A 32 A socket contact is a brass sleeve, slit into four fingers that grip a plug's pin. Warm brass slowly loses its grip, so something round the fingers has to keep pressing them inward.

- Seat: a groove round the fingers, 7.3 mm across at its bottom, 0.25 deep and 3 wide. Its middle lies 3.5 mm behind the sleeve's mouth.
- The part is fitted over the sleeve's end, which is 7.8 mm across.
- A 6 mm pin enters a 5.8 mm bore and spreads the fingers by 0.2 mm each time a plug is inserted.
- All four fingers must be pressed. With their own spring they should grip the pin with about 55 N.
- An insulating tube with a 9.2 mm bore surrounds the groove. With no pin in, the sleeve must be able to move 0.4 mm to each side in it.
- The air around it reaches 60 °C.
- 160,000 a year.

What is wanted is a small ring that opens, closes again and keeps its force when warm. Stainless spring wire does that, and winding suits 160,000 a year.

The wire is 0.5 mm, wound to a little under 7.3 inside, so it sits tight on the groove's bottom. There it measures 8.3 outside and leaves (9.2 - 8.3) / 2 = 0.45 mm to the tube. Wire of 0.8 would leave 0.15 and take away the sleeve's float.

It has two full turns, so each finger is pressed wherever the wire's ends lie. At a pitch of 0.9 they take 2 x 0.9 + 0.5 = 2.3 mm of the 3 mm groove. A third turn would need 3.2.

A pin opens the mean radius from 3.9 to 4.0, which adds 0.25 x (1/3.9 - 1/4.0) x 190,000 = 300 MPa of bending. Fitting it over the sleeve's end adds about 730 MPa by the same sum, which hard spring wire bears. The grip of 55 N is an estimate, to be measured.

The model, in CadQuery:

```python
"""Live sleeve spring."""

import math

import cadquery as cq

LIVE = 6
TUBE = 1.8
RING_WIRE = 0.5
RING_COILS = 2
RING_PITCH = 0.9
RING_SINK = 0.25


def ring_radius(pin):
    return (pin + TUBE + RING_WIRE) / 2 - RING_SINK


pin = LIVE

radius = ring_radius(pin)
height = RING_COILS * RING_PITCH

coil = cq.Wire.makeHelix(RING_PITCH, height, radius, center=cq.Vector(0, 0, -height / 2))

# wire section, square to the start of the coil
section = cq.Plane(
    origin=(radius, 0, -height / 2),
    xDir=(1, 0, 0),
    normal=(0, 2 * math.pi * radius, RING_PITCH),
)

result = (
    cq.Workplane(section)
    .circle(RING_WIRE / 2)
    .sweep(cq.Workplane(obj=coil), isFrenet=True)
)
```
